- Closes a pool robot's filter basket and serves as the handle by which wet hands lift it out. It must open without tools.
- Datum: centre of the basket's rim. The rim is 220 × 76 mm outside, with walls 2 mm thick that tend to bulge.
- At each end the basket has two lugs, 14 mm apart and 2.2 mm thick. Their undersides lie 29.8 mm below the rim and reach 112.2 mm from the centre; at the rim the lugs reach 112.5 mm.
- Above, the robot's shut hatch lies about 56 mm over the rim.
- Basket and lid leave together through an opening 236 × 86 mm.
- Loads: 30 N when lifted with debris and water; 33 N upward on the lid when the filter is clogged.
- Chlorinated water; opened after every run, for years.
- Quantity: 24,000 a year.

Latches that bend after every run suggest PP. One at each end hangs down 30 mm and hooks 1.6 mm under the lugs. To pass the lugs' wider upper ends it bends 1.9 mm. At 2.4 mm thick, that strains its root by 1.5 × 2.4 × 1.9 / 30² = 0.8 %, which PP stands for years. Each latch is 40 mm wide with a window for the lugs, and ends in a tab that a finger pulls outward. The tabs reach 116.5 mm from the centre and pass the opening.

The lid is a 2.2 mm plate. Lips inside and outside the rim leave 0.2 mm each, so the basket's long walls can't bulge at the top. Two ribs across the plate, which rise to 14 mm over the rim in the middle, keep it flat that way against the 33 N. Lengthwise the grip stiffens only the middle 130 mm. The last 45 mm to each latch have a second moment of about 340 mm⁴, lips included, and at PP's 1300 MPa bend by 16.5 × 45³ / (3 × 1300 × 340) = 1.1 mm. The lid's middle rises by about that much, and the lips, 3 mm deep inside and 5 mm outside, still hold the rim.

The grip stands upright, with a slot of 80 × 24 mm for the fingers. It ends 54 mm above the rim, about 2 mm under the shut hatch, so the flow can lift the basket by no more than that.

The part in build123d (millimetres):

```python
"""Basket lid. The centre of the basket's rim lies at (0, 111, 200); x runs along the rim, z is up."""

import math
from build123d import *

DRAFT = 1
BASKET = [(50, 104, 76, 133), (200, 110, 73, 149)]
BASKET_WALL = 2
BASKET_R = 6
BASKET_MIDDLE = sum(BASKET[1][2:]) / 2
LID_T = 2.2
LID_LIP = 5
LATCH_W = 40
LATCH_LEG = 10
LATCH_T = 2.4
LATCH_Z = 170
LATCH_DRAFT = 0.6
LATCH_LEAN = 3.5  # of a latch's edges and of its window, along which the mould's halves shut
GRIP, GRIP_SLOT, GRIP_BAR, GRIP_RIB_X = (130, 52), (80, 24), 10, 50  # the grip ends just under the shut hatch, which keeps the flow from lifting the basket


def slope(degrees):
    return math.tan(math.radians(degrees))


def block(x0, x1, y0, y1, z0, z1):
    return Solid.make_box(abs(x1 - x0), abs(y1 - y0), abs(z1 - z0), Plane((min(x0, x1), min(y0, y1), min(z0, z1))))


def outline(x0, x1, y0, y1, z, r=0):
    """A rectangle at height z, with corners of radius r."""
    wire = Wire.make_polygon([(x0, y0, z), (x1, y0, z), (x1, y1, z), (x0, y1, z)])
    return Face(wire).fillet_2d(r, wire.vertices()).outer_wire() if r else wire


def slab(x0, x1, y0, y1, z0, z1, r=0, draft=DRAFT):
    """A block of these sizes at z0, which narrows by its draft on the way to z1."""
    less = abs(z1 - z0) * slope(draft)
    return Solid.make_loft([outline(x0, x1, y0, y1, z0, r), outline(x0 + less, x1 - less, y0 + less, y1 - less, z1, r and max(r - less, 0.3))], ruled=True)


def basket_row(z):
    share = (z - BASKET[0][0]) / (BASKET[1][0] - BASKET[0][0])
    return [a + (b - a) * share for a, b in zip(BASKET[0][1:], BASKET[1][1:])]


def basket_body(depth, z0, z1):
    rows = [(z, *basket_row(z)) for z in (z0, z1)]
    return Solid.make_loft([outline(depth - x, x - depth, y0 + depth, y1 - depth, z, BASKET_R - depth) for z, x, y0, y1 in rows], ruled=True)


def latch_line():
    """The inner face of a latch of the basket's lid, as (x, z) from its root to the tip of its finger tab."""
    top, x = BASKET[1][0], BASKET[1][1] + 0.3
    foot = x + (top - LATCH_Z + 3) * slope(LATCH_DRAFT)
    return [(x, top), (foot, LATCH_Z - 3), (foot + 3.8, LATCH_Z - 11)]


def latch_plan():
    """Between these faces the latches widen toward their roots."""
    return slab(-150, 150, BASKET_MIDDLE - LATCH_W / 2, BASKET_MIDDLE + LATCH_W / 2, LATCH_Z - 12, BASKET[1][0] + 5, 0, -LATCH_LEAN)


def latch_window():
    top, x = BASKET[1][:2]
    return slab(x + 0.5, x + 9, BASKET_MIDDLE + LATCH_LEG - LATCH_W / 2, BASKET_MIDDLE - LATCH_LEG + LATCH_W / 2, LATCH_Z, top + 5, 0, -LATCH_LEAN)


top, x, y0, y1 = BASKET[1]
middle, edge = BASKET_MIDDLE, (y1 - y0) / 2 + 0.2
with BuildPart() as lid:
    add(slab(-x, x, middle - edge - BASKET_WALL, middle + edge + BASKET_WALL, top, top + LID_T, BASKET_R))
    # The basket's rim stands in a groove between an inner and an outer lip, which holds its long walls straight
    add(basket_body(BASKET_WALL + 0.2, top - 3, top).cut(block(-x + 4.2, x - 4.2, y0 + 4.2, y1 - 4.4, top - 4, top + 1)))
    with BuildSketch(Plane((0, middle, top), (0, 1, 0), (1, 0, 0))):
        Polygon((edge, 0), (edge + 0.1, 2 - LID_LIP), (edge + 1.1, -LID_LIP), (edge + BASKET_WALL - 0.1, -LID_LIP), (edge + BASKET_WALL, 0), align=None)
        mirror(about=Plane.YZ)
    extrude(amount=x - BASKET_R, both=True)
    # A latch at each end: two legs and a bar that hooks under the lugs. A finger pulls its tab outward to open the basket
    root, knee, tip = latch_line()
    with BuildSketch(Plane.XZ.offset(-middle)):
        Polygon((x - 1, top), root, knee, tip, (tip[0] + LATCH_T - 0.3, tip[1] + 0.8), (knee[0] + LATCH_T, knee[1] + 0.5), (root[0] + LATCH_T, top + LID_T), (x - 1, top + LID_T), align=None)
        mirror(about=Plane.YZ)
    add(extrude(amount=LATCH_W, both=True, mode=Mode.PRIVATE) & latch_plan())
    add([latch_window(), latch_window().mirror(Plane.YZ)], mode=Mode.SUBTRACT)
    with BuildSketch(Plane.XZ.offset(-middle)):  # the grip
        with Locations((0, top + 2 + GRIP[1] / 2)):
            Trapezoid(GRIP[0], GRIP[1], 70)
        with Locations((0, top + 2 + GRIP[1] - GRIP_BAR - GRIP_SLOT[1] / 2)):
            SlotOverall(*GRIP_SLOT, mode=Mode.SUBTRACT)
    extrude(amount=1.3, both=True)
    for x in (-GRIP_RIB_X, GRIP_RIB_X):  # ribs across the lid keep its long edges level with its middle
        rows = [(y0 + 2, 0.6, top + 3.5), (middle, 1, top + 14), (y1 - 2, 0.6, top + 3.5)]
        add(Solid.make_loft([Wire.make_polygon([(x - w, y, top + 1), (x + w, y, top + 1), (x + w, y, z), (x - w, y, z)]) for y, w, z in rows], ruled=True))

result = lid.part
```
